A spray pump hangs from a level rail between a drone's front legs. The rail is a 20 mm tube. Behind it lies the pump's sheet-metal plate, with its upper face 4.3 mm below the rail's axis and two M3 holes 18 mm behind that axis, 36 mm apart along the rail. I want a clamp at each hole, made of two equal pieces, so 1,200 pieces a year.

Pump and plate weigh about 0.42 kg, centred 71 mm behind the rail. At 3 g that is 12 N, and it tries to roll the clamps round the tube. The pump also vibrates whenever it runs. You may drill the rail. Expect leaks of crop chemicals, and -15 to 50 °C.

Two equal halves and a chemical bath suit a moulding in glass-filled nylon, and one simple tool without slides makes both halves.

The half shell is 32 mm long, which leaves 4 mm between the two clamps, with a 3 mm wall round the tube. An ear on each side takes an M3 screw 18 mm from the axis. The ears are 4.2 mm thick, and the halves close to a gap of 0.2 mm, so the lower ear meets the plate at its 4.3 mm.

Each clamp carries 6 N at 58 mm from where its ear leaves the shell. That is 0.35 N m on a 12 x 4.2 mm ear, about 10 MPa.

Grip alone could let the pump roll round the rail as the nylon relaxes. So a third M3 bolt passes through both shells and the tube, with a flat seat for its head or nut, 9 mm along the tube and 7.8 mm across it. The sides have draft to leave the mould.

The part in FreeCAD (millimetres):

```python
"""Tube clamp half."""

import math
import FreeCAD as App
import Part
from FreeCAD import Vector

CLEAR = {3: 3.4, 4: 4.5, 5: 5.5}               # clearance holes, ISO 273
LEG_D = 20
SHELL_WALL, EAR_D, EAR_T, EAR_Y, SHELL_GAP, SHELL_L = 3, 12, 4.2, 18, 0.2, 32       # the ears close on each other
TEE_SEAT = 12.4
X, Y, Z = Vector(1, 0, 0), Vector(0, 1, 0), Vector(0, 0, 1)


def slot(a, b, r, z):
    """A closed slot wire of radius r around the points a and b, at height z."""
    a, b = Vector(*a, z), Vector(*b, z)
    along = (b - a).normalize() * r
    side = Z.cross(along)
    return Part.Wire([
        Part.LineSegment(a - side, b - side).toShape(),
        Part.Arc(b - side, b + along, b + side).toShape(),
        Part.LineSegment(b + side, a + side).toShape(),
        Part.Arc(a + side, a - along, a - side).toShape(),
    ])


def drill(shape, spots, d, depth):
    """Cuts holes that start at the spots and run up."""
    for at in spots:
        shape = shape.cut(Part.makeCylinder(d / 2, depth, Vector(*at)))
    return shape


def at_z(spots, z):
    return [(x, y, z) for x, y in spots]


PUMP_BOLTS = ((0, 0),)


def clamp_shell(pipes, ears, gap, bolts):
    """Half of a moulded tube clamp, open toward -Z. pipes: (direction, from, to); ears: pairs of screws; bolts pass through the tubes, and carry the load."""
    outer = LEG_D / 2 + SHELL_WALL
    parts = []
    for angle, start, end in pipes:
        lean = 0.03 * outer
        barrel = Part.makeCylinder(outer, end - start, Vector(0, 0, start)).rotated(Vector(), Y, 90)
        corners = [(start, gap / 2), (end, gap / 2), (end - lean, outer + 1), (start + lean, outer + 1)]
        points = [Vector(x, -outer - 1, z) for x, z in corners]
        block = Part.Face(Part.makePolygon(points + points[:1])).extrude(Y * (2 * (outer + 1)))
        parts.append(barrel.common(block).rotated(Vector(), Z, angle))
    for a, b in ears:
        draft = EAR_T * math.tan(math.radians(2))
        foot = slot(a, b, EAR_D / 2, gap / 2)
        top = slot(a, b, EAR_D / 2 - draft, gap / 2 + EAR_T)
        parts.append(Part.makeLoft([foot, top], True, True))
    shell = parts[0].multiFuse(parts[1:]).removeSplitter()
    for tube in clamp_room(pipes):
        shell = shell.cut(tube)
    shell = drill(shell, at_z([spot for pair in ears for spot in pair] + list(bolts), 0), CLEAR[3], outer)
    shell = drill(shell, at_z(bolts, TEE_SEAT), 9, SHELL_WALL)
    return shell.removeSplitter()


def clamp_room(pipes, past=1):
    """The tubes that a clamp holds."""
    tubes = []
    for angle, start, end in pipes:
        low = start - past if start else 0
        tube = Part.makeCylinder(LEG_D / 2, end + past - low, Vector(0, 0, low))
        tubes.append(tube.rotated(Vector(), Y, 90).rotated(Vector(), Z, angle))
    return tubes


TUBE_CLAMP = ((90, -SHELL_L / 2, SHELL_L / 2),), (((EAR_Y, 0), (-EAR_Y, 0)),), SHELL_GAP, PUMP_BOLTS


def make_tube_clamp_half():
    return clamp_shell(*TUBE_CLAMP)


result = make_tube_clamp_half()
Part.show(result)
```
